Wanted: the rear end of a servo that works in a vacuum chamber, 200 a year. It covers the resolver and lets its lead out. Depths run from the joint with the shield; (x, y) from the shaft's axis, y up.

- Shield: 60 square, its four corners cut away where x and y both pass 20 from the axis, with a neck of 47, 11.4 long, that centres the cap. M3 threads at (26, 16), (-16, 26), (-26, -16), (16, -26); a 2.5 dowel at (11, -27) stands out 4.5.
- The motor's four M5 flange screws, on a 70 circle at 45 degrees, with heads of 8.5, go in from behind with the cap on. They and their key pass along the open corners.
- Inside, the turning shaft ends at depth 20.5.
- The lead, 4 thick, rises at depth 16.8, x = 5.5, and leaves through the top at y = 30. It is already wired when the cap goes on.
- A cable outlet, 30 wide and 22 long, sits on that top face from the joint back, with M2.5 at depth 12.5, x = ±12.
- The air inside must get out during pumping.
- The whole motor ends no more than 35 behind the joint.

The lead settles the main feature. It is wired before the cap arrives, so a plain hole would have to be threaded over it. Instead a slot, 7 wide, runs in from the front edge, and the cap slides home past the lead. The outlet then covers the slot.

The shaft ends at 20.5, so the hollow is 21.5 deep. With a 3 mm end wall the cap is 24.5 long. Its 47 bore fits the shield's neck, so no separate spigot is needed, and it leaves 6.5 mm of wall at the sides, enough for the outlet's M2.5 threads. These run through into the hollow and trap nothing. A 7 mm hole in the end wall lets the air out.

The cap is hollowed from one block of 6061; 200 a year wouldn't repay a casting pattern. Its corners are cut away like the shield's, to let the motor's flange screws past. Four M3 run its length in the thick metal beside them, with their heads in open pockets 5 mm deep that a cutter reaches from behind.

CAD program (CadQuery, mm):

```python
"""Rear cap."""

import cadquery as cq

WIDTH = 60
HALF = WIDTH / 2
EDGE = 0.5  # chamfer at the bore's mouth
CLEAR = {2.5: 2.9, 3: 3.4, 4: 4.5, 5: 5.5}  # ISO 273 medium
PIN_FIT = 0.02  # a dowel's hole is reamed so much under to grip, or over to slide
CAP_L, CAP_EDGE = 24.5, 1.5
FLAT = 18
RELIEF = 20
RELIEF_R = 4.75
TIE_OUT = 26
TIE_ASIDE = 16
TIE_NOTCH_W = 6.2
TIE_SCREWS = [(-TIE_OUT, TIE_ASIDE), (TIE_ASIDE, TIE_OUT), (TIE_OUT, -TIE_ASIDE), (-TIE_ASIDE, -TIE_OUT)]
CAP_SCREWS = [(-x, y) for x, y in TIE_SCREWS]
CAP_NOTCH_DEPTH = 5
CASE_PIN = (11, -27)
CASE_PIN_D = 2.5
CASE_PIN_SEAT = 5
NECK_D = 47
CAP_WALL, VENT_D = 3, 7
OUTLET_SCREW_Y = 12
OUTLET_WALL = 4
FEEDBACK_OUTLET = {"screw": 12.5, "exit": (5.5, 9), "way": 7}
LEAD_BEND = 12
GROMMET_RIM = 0.8
GROMMET_END = OUTLET_WALL + GROMMET_RIM
FEEDBACK_WAY = GROMMET_END + LEAD_BEND


def mirrored(half):
    """A whole outline from its right half, which runs upward."""
    return [*half, *((-x, y) for x, y in reversed(half))]


def case_outline():
    """The motor's square section with a relief in each corner."""
    corner = [
        (HALF, FLAT),
        (HALF - RELIEF + FLAT, RELIEF),
        (RELIEF, RELIEF),
        (RELIEF, HALF - RELIEF + FLAT),
        (FLAT, HALF),
    ]
    return mirrored([*((x, -y) for x, y in reversed(corner)), *corner])


CASE = case_outline()
CASE_TOP = cq.Plane(origin=(0, HALF, 0), xDir=(0, 0, 1), normal=(0, 1, 0))
CASE_THROUGH = 12  # depth that opens a hole in the top into the bore

depth, aside = CAP_L - CAP_WALL, FEEDBACK_OUTLET["exit"][0]

cap = (
    cq.Workplane("XY")
    .polyline(CASE)
    .close()
    .extrude(CAP_L)
    .edges("|Z")
    .filter(lambda e: abs(abs(e.Center().x) - abs(e.Center().y)) < 1e-3)
    .fillet(RELIEF_R)
    .faces(">Z")
    .edges()
    .chamfer(CAP_EDGE)
)

bore = (
    cq.Workplane("XZ")
    .polyline([
        (0, 0),
        (NECK_D / 2 + EDGE, 0),
        (NECK_D / 2, EDGE),
        (NECK_D / 2, depth),
        (VENT_D / 2, depth),
        (VENT_D / 2, CAP_L),
        (0, CAP_L),
    ])
    .close()
    .revolve(360, (0, 0), (0, 1))
)
cap = cap.cut(bore)

screws = cq.Workplane("XY").pushPoints(CAP_SCREWS).circle(CLEAR[3] / 2).extrude(CAP_L)
cap = cap.cut(screws)

# pockets for screw heads, open to the nearest side and to the nearest corner
x, y = CAP_SCREWS[0]
notch = (
    cq.Workplane("XY", origin=(0, 0, CAP_L))
    .moveTo(x + TIE_NOTCH_W, y)
    .slot2D(3 * TIE_NOTCH_W, TIE_NOTCH_W)
    .extrude(-CAP_NOTCH_DEPTH)
    .moveTo(x, y + TIE_NOTCH_W)
    .slot2D(3 * TIE_NOTCH_W, TIE_NOTCH_W, 90)
    .extrude(-CAP_NOTCH_DEPTH)
)
for angle in (0, 90, 180, 270):
    cap = cap.cut(notch.rotate((0, 0, 0), (0, 0, 1), angle))

pin = cq.Workplane("XY").moveTo(*CASE_PIN).circle((CASE_PIN_D + PIN_FIT) / 2).extrude(CASE_PIN_SEAT)
cap = cap.cut(pin)

lead_way = (
    cq.Workplane(CASE_TOP)
    .moveTo(FEEDBACK_WAY / 2, aside)
    .slot2D(FEEDBACK_WAY + FEEDBACK_OUTLET["way"], FEEDBACK_OUTLET["way"])
    .extrude(-CASE_THROUGH)
)
outlet_screws = (
    cq.Workplane(CASE_TOP)
    .pushPoints([(FEEDBACK_OUTLET["screw"], s * OUTLET_SCREW_Y) for s in (-1, 1)])
    .circle(2.5 / 2)
    .extrude(-CASE_THROUGH)
)
cap = cap.cut(lead_way).cut(outlet_screws)

result = cap
```
